A patrol robot backs onto a charging dock. This part holds its four charging contacts and guides the dock's tongue. Positions are from the centre of its back face.

- Contacts: at ±18 mm across and ±12 mm up. Each pin has a knurled 8.04 mm shank, a head 10 mm wide and 4 mm high, and an M5 stud with a nut at the back. The undersides of the heads stand 41 mm from the back face.
- Behind: a 4 mm steel bracket with 11.5 mm holes at the contacts and 4.5 mm holes at ±30 and ±12 mm.
- Around: a cover opening of 74.4 × 64.4 mm.
- Front: the dock's stop plate meets it 47 mm from the back face. An upright tongue, 12 mm thick and 36 mm high with fully rounded ends, enters 12 mm past that plane.
- 20 A at up to 29.2 V. No pin may touch steel, and a flat object laid across the front must not bridge the heads.
- 50 a year.

The part has to insulate, hold pressed pins and let a tongue slide in. Black acetal does all three, and at 50 a year it is milled from solid in two set-ups.

The body is 72 × 62 mm, which leaves 1.2 mm all round in the cover's opening. A pocket 6 mm deep puts the 4 mm heads 2 mm below the front, so a flat plate can't bridge them.

The guide slot is 14 × 40 mm and 16 mm deep. It gives the tongue 1 mm at each side, 2 mm above and below, and 4 mm at its end. Between the slot and each pin bore 7 mm of acetal remains. If the slot's mouth in the pocket's floor were square, a tongue that arrives more than 1 mm off to a side would butt on the floor and not be guided in. So the mouth has a chamfer of 3 mm at 45° all round: it catches a tongue up to 4 mm off to a side, and ends 3 mm short of the pin heads and 4 mm short of their bores.

At the back, four collars of 11 mm pass through the bracket's 11.5 mm holes. They are 8 mm long, so they stand 4 mm beyond the steel and keep studs and nuts off it. The bores are 8 mm, a press fit for the knurled shanks. Four M4 threads, 12 mm deep, take the bracket's screws.

The model, in CadQuery:

```python
"""Charge block."""

import cadquery as cq

BLOCK_W = 72
BLOCK_H = 62
BLOCK_L, BLOCK_HOLES, CONTACTS, POCKET = 47, 60, (36, 24), (58, 48, 6)
CONTACT_COLLAR = 11
COLLAR_L = 8


def slab(across, along, low, high, corner):
    return (
        cq.Workplane("XY", origin=(0, 0, low))
        .box(across, along, high - low, centered=(True, True, False))
        .edges("|Z")
        .fillet(corner)
    )


BLOCK_SCREWS = (BLOCK_HOLES, CONTACTS[1])
GUIDE_SLOT = (40, 14, 16)
GUIDE_LEAD = 3

pocket_floor = BLOCK_L - POCKET[2]
slot = (
    cq.Workplane("XY", origin=(0, 0, BLOCK_L))
    .slot2D(*GUIDE_SLOT[:2], 90)
    .extrude(-GUIDE_SLOT[2])
)
slot_rim = cq.selectors.BoxSelector(
    (-GUIDE_SLOT[1] / 2 - 1, -GUIDE_SLOT[0] / 2 - 1, pocket_floor - 1),
    (GUIDE_SLOT[1] / 2 + 1, GUIDE_SLOT[0] / 2 + 1, pocket_floor + 1),
    boundingbox=True,
)
block = (
    slab(BLOCK_W, BLOCK_H, 0, BLOCK_L, 6)
    .cut(slab(*POCKET[:2], pocket_floor, BLOCK_L, 6))
    .cut(slot)
    .edges(slot_rim)
    .chamfer(GUIDE_LEAD)  # catches a tongue up to 4 off to a side
)

# collars keep the pins and their nuts off the steel bracket
collars = cq.Workplane("XY").rarray(*CONTACTS, 2, 2).circle(CONTACT_COLLAR / 2).extrude(-COLLAR_L)
bores = (
    cq.Workplane("XY", origin=(0, 0, -COLLAR_L))
    .rarray(*CONTACTS, 2, 2)
    .circle(8 / 2)
    .extrude(COLLAR_L + BLOCK_L)
)
block = block.union(collars).cut(bores)

for d, depth in ((4, 12), (3.3, 13.5)):
    block = block.cut(cq.Workplane("XY").rarray(*BLOCK_SCREWS, 2, 2).circle(d / 2).extrude(depth))

result = block
```
